A height-sensing air valve has to be held above the top of a 75 mm square steel rail. The valve body is 25 mm thick and centred over the rail, with its underside 24 mm above the rail top, so that an elbow fits beneath. Two M5 x 30 screws pass through the body one above the other, 9 mm from its front end and 36 and 74 mm above the rail, and leave 5 mm of thread on the far side. A granite slab comes down to 110 mm above the rail. The valve's own forces are small, but a hand may push it sideways with 100 N at the upper screw. 120 a year are wanted.

The valve must sit firmly, because its height sets the slab's height. A single upright plate, welded by its lower edge to the rail beside the valve, is enough. It is laser cut from 6 mm S235, 30 mm wide and 82 mm high.

The 6 mm thickness takes the 5 mm of screw thread without the screws coming through. Both M5 holes are tapped in the plate, so no nuts have to be held behind it. The top edge is 8 mm above the upper hole and 28 mm below the slab at its lowest.

A 100 N push at 74 mm bends the foot of the plate with 7,400 Nmm. Divided by 30 × 6²/6 = 180 mm³, that is 41 MPa, well within S235.

CAD program (build123d, mm):

```python
"""Valve bracket, drawn lying flat: y is the height over the rail's top, and x runs along the rail to the valve's front end at x = 30."""

from build123d import *

RAIL_TOP = 500
SCREW_D = 5
VALVE_Z = 524
VALVE_BACK = 18
VALVE_L = 40
VALVE_FRONT = VALVE_L - VALVE_BACK
MOUNT_X, MOUNT_Z = 13, (12, 50)
BRACKET_L, BRACKET_T, BRACKET_H = 30, 6, 82
BRACKET_HOLES = [(MOUNT_X - VALVE_FRONT + BRACKET_L, VALVE_Z - RAIL_TOP + z) for z in MOUNT_Z]

with BuildPart() as bracket:
    Box(BRACKET_L, BRACKET_H, BRACKET_T, align=Align.MIN)
    with Locations(*BRACKET_HOLES):
        Hole(SCREW_D / 2)

result = bracket.part
```
